- Hollow shaft that tilts an antenna cradle; five cables run inside it. Lengths are from the left end.
- Ball bearings, bore 45, width 16: at 25.5 to 41.5 and 237.5 to 253.5.
- Outside each bearing a cradle hub, bore 45.04 to slide on, with an 8 × 7 × 20 key. A ring screwed to the shaft's end clamps hub and bearing; its faces lie at −0.5 and 279.5.
- Gear wheel, bore 55, from 53 to 74, with the same key; then an M55 × 2 nut, 13 long.
- Encoder ring, bore 50, from 88 to 106.
- The cables form a band 17 × 5.2 mm. It winds on the shaft near 180, enters there, passes a 30 mm rubber bush at 207.5 to 213.5 and leaves at the right end.
- Torque: 135 N m at the wheel, in the worst case all to one hub.
- Yearly need: 100.

Wheel, nut and encoder slide on from the right, so the shaft steps down that way from a 64 mm collar: 55, 50, then 45 mm. I turn it from 303 stainless hollow bar and grind both bearing seats in one holding, so they share one axis.

- The collar ends at 53 and takes the wheel's clamp.
- The shaft is 279 mm long, 0.5 mm short of each end ring, so the rings press on the hubs and not on the shaft. Each end has four M4 threads.
- The bore is 30 mm for the cables. They enter by a window 56 × 24 mm with 8 mm corners, flared at 45° outside to keep edges off them. The flare alone is not enough: along the long sides, where the band turns in, it is only 1.7 mm wide and would leave a sharp edge of about 103°. So I round both edges of the flare to 1 mm; the two rounds take 1.2 mm of its width there, and fit.
- The window is the weakest section. Taken as an open section, 100 mm round and 10 thick, it sees about 40 MPa at 135 N m.
- A hub's key is nearer its limit. If one hub takes all the torque, 6000 N press on 12 mm of straight keyway, 4 mm deep in the shaft: 125 MPa, where 303 yields at about 205. It holds.
- All three keyways lie in one line, so the hubs stand at the same angle.

CAD program (FreeCAD, mm):

```python
"""Elevation shaft. z runs along it to the right, and its left end lies at z = -22."""

import math
import FreeCAD as App
import Part
from FreeCAD import Vector

PITCH = {3: 0.5, 4: 0.7, 5: 0.8, 6: 1, 6.35: 1.27, 8: 1.25, 10: 1.5}  # 6.35 is 1/4-20 UNC
CORE = {3: 2.5, 4: 3.3, 5: 4.2, 6: 5, 6.35: 5.1, 8: 6.8, 10: 8.5}
DRILL_POINT = 140
RUN_OUT = 2.5  # pitches drilled below a blind thread
LEAD = 0.5  # lead-in on spigots, bores and shaft ends
FIT = 0.02  # play of a slip fit; the bearing seats have half of it as interference
WRAP_W = 235
SIDE_X = WRAP_W / 2
WHEEL_BORE = 55
WHEEL_Z = 31
WHEEL_TOP = 52
KEY_W, KEY_H, KEY_L, KEY_SHAFT = 8, 7, 20, 4  # DIN 6885: width, height, length, depth in the shaft
WHEEL_KEY_Z = (WHEEL_Z + WHEEL_TOP) / 2 + 0.5
MOUNT_H = 66
RING_BORE = 50
BALL_BORE = 45
BALL_X = 98
HUB_SHOULDER, SHAFT_BORE, END_KEY_X = 140, 30, 127
SHAFT_X = HUB_SHOULDER - 0.5  # the end ring clamps hub and bearing, not the shaft's end
SHAFT_OUT = [(BALL_BORE + FIT / 2, SIDE_X - SHAFT_X, SIDE_X - BALL_X), (53, SIDE_X - BALL_X, 22), (64, 22, WHEEL_Z), (WHEEL_BORE - FIT, WHEEL_Z, MOUNT_H, 1.3),
             (RING_BORE - FIT, MOUNT_H, SIDE_X + BALL_X), (BALL_BORE + FIT / 2, SIDE_X + BALL_X, SIDE_X + SHAFT_X)]
SHAFT_IN = [(SHAFT_BORE, SIDE_X - SHAFT_X, SIDE_X + SHAFT_X)]
SHAFT_WINDOW, SHAFT_WINDOW_W, SHAFT_WINDOW_R, SHAFT_WINDOW_FLARE, SHAFT_WINDOW_ROUND = (6, 62), 24, 8, 5, 1
SHAFT_SCREW_R, SHAFT_TAP = 18.75, (4, 10)  # the tap's size and depth


def polar(radius, angle):
    return radius * math.cos(math.radians(angle)), radius * math.sin(math.radians(angle))


def ring_of(radius, count, start=0):
    return [polar(radius, start + 360 * k / count) for k in range(count)]


def over(points, z):
    """Places on a face that looks up."""
    return [App.Placement(Vector(x, y, z), App.Rotation()) for x, y in points]


def under(points, z):
    """Places on a face that looks down."""
    return [App.Placement(Vector(x, y, z), App.Rotation(Vector(1, 0, 0), 180)) for x, y in points]


def point_of(d):
    """Length of a drill's point."""
    return d / 2 / math.tan(math.radians(DRILL_POINT / 2))


def drilled_depth(m, depth):
    return round(depth + RUN_OUT * PITCH[m], 1)


def stepped_hole(*corners):
    """A hole from its (diameter, depth) corners, sunk along -z from the origin."""
    points = [Vector(0, 0, 0), *[Vector(d / 2, 0, -depth) for d, depth in corners], Vector(0, 0, 0)]
    return Part.Face(Part.makePolygon(points)).revolve(Vector(0, 0, 0), Vector(0, 0, 1), 360)


def tapped_hole(m, depth):
    core, deep = CORE[m], drilled_depth(m, depth)
    return stepped_hole((m, 0), (m, depth), (core, depth), (core, deep), (0, deep + point_of(core)))


def contour(steps, inside=False):
    """(radius, z) corners along the steps (diameter, from, to, chamfer) of a turned face; every outer corner has its lead-in."""
    way, points = (-1 if inside else 1), []
    for k, (d, start, end, *own) in enumerate(steps):
        for z, other, into in ((start, k - 1, 1), (end, k + 1, -1)):
            rise = way * (d - steps[other][0]) / 2 if 0 <= other < len(steps) else math.inf
            lead = min(own[0] if own else LEAD, rise)
            points += [(d / 2 - way * lead, z), (d / 2, z + into * lead)][::into] if rise > 0 else [(d / 2, z)]
    return [p for k, p in enumerate(points) if k == 0 or math.dist(p, points[k - 1]) > 1e-6]


def half_section(outside, inside):
    """The turned section, on the -X side."""
    corners = contour(outside) + contour(inside, True)[::-1]
    points = [Vector(-r, 0, z) for r, z in corners]
    return Part.Face(Part.makePolygon(points + points[:1]))


def rounded_box(x, z, width, height, radius):
    """Outline across X, with its width along Y and its middle at height z."""
    w, h = width / 2 - radius, height / 2 - radius
    corners = []
    for k, (cy, cz) in enumerate([(w, h), (-w, h), (-w, -h), (w, -h)]):
        turns = [polar(radius, 90 * k + a) for a in (0, 45, 90)]
        corners.append([Vector(x, cy + dy, z + cz + dz) for dy, dz in turns])
    edges = []
    for k, corner in enumerate(corners):
        edges.append(Part.Arc(*corner).toShape())
        edges.append(Part.LineSegment(corner[2], corners[(k + 1) % 4][0]).toShape())
    return Part.Wire(edges)


def keyseat(d, z):
    """A closed keyway in a shaft, on +X."""
    x, r = d / 2 - KEY_SHAFT, KEY_W / 2
    c = (KEY_L + 0.2) / 2 - r
    outline = Part.Wire([
        Part.Arc(Vector(x, r, z + c), Vector(x, 0, z + c + r), Vector(x, -r, z + c)).toShape(),
        Part.LineSegment(Vector(x, -r, z + c), Vector(x, -r, z - c)).toShape(),
        Part.Arc(Vector(x, -r, z - c), Vector(x, 0, z - c - r), Vector(x, r, z - c)).toShape(),
        Part.LineSegment(Vector(x, r, z - c), Vector(x, r, z + c)).toShape(),
    ])
    return Part.Face(outline).extrude(Vector(KEY_H, 0, 0))


SHAFT_KEYS = [(BALL_BORE, SIDE_X - END_KEY_X), (WHEEL_BORE, WHEEL_KEY_Z), (BALL_BORE, SIDE_X + END_KEY_X)]
SHAFT_SCREWS = ring_of(SHAFT_SCREW_R, 4, 45)


def shaft_window(x, grow=0):
    return rounded_box(x, SIDE_X + sum(SHAFT_WINDOW) / 2, SHAFT_WINDOW_W + 2 * grow,
                       SHAFT_WINDOW[1] - SHAFT_WINDOW[0] + 2 * grow, SHAFT_WINDOW_R + grow)


# the seam of the turned faces lies opposite the window
shaft = half_section(SHAFT_OUT, SHAFT_IN).revolve(Vector(0, 0, 0), Vector(0, 0, 1), 360)
for d, z in SHAFT_KEYS:
    shaft = shaft.cut(keyseat(d, z))

shaft = shaft.cut(Part.Face(shaft_window(0)).extrude(Vector(RING_BORE, 0, 0)))  # the payload lines enter here
flare_x = RING_BORE / 2 - SHAFT_WINDOW_FLARE
flare = Part.makeLoft([shaft_window(flare_x), shaft_window(RING_BORE / 2, SHAFT_WINDOW_FLARE)], True, True)
shaft = shaft.cut(flare)

seam_point = Part.Vertex(-RING_BORE / 2, 0, SIDE_X)
outside = min(shaft.Faces, key=lambda f: f.distToShape(seam_point)[0])  # the turned face in which the flare opens
flare_rim = [e for e in outside.Edges if e.BoundBox.XMin > 0]
flare_foot = [e for e in shaft.Edges if abs(e.CenterOfMass.x - flare_x) < FIT]
shaft = shaft.makeFillet(SHAFT_WINDOW_ROUND, flare_rim + flare_foot)  # no sharp edge meets the cables

screw_hole = tapped_hole(*SHAFT_TAP)
for place in under(SHAFT_SCREWS, SIDE_X - SHAFT_X) + over(SHAFT_SCREWS, SIDE_X + SHAFT_X):
    shaft = shaft.cut(screw_hole.transformed(place.toMatrix()))

result = shaft
Part.show(result)
```
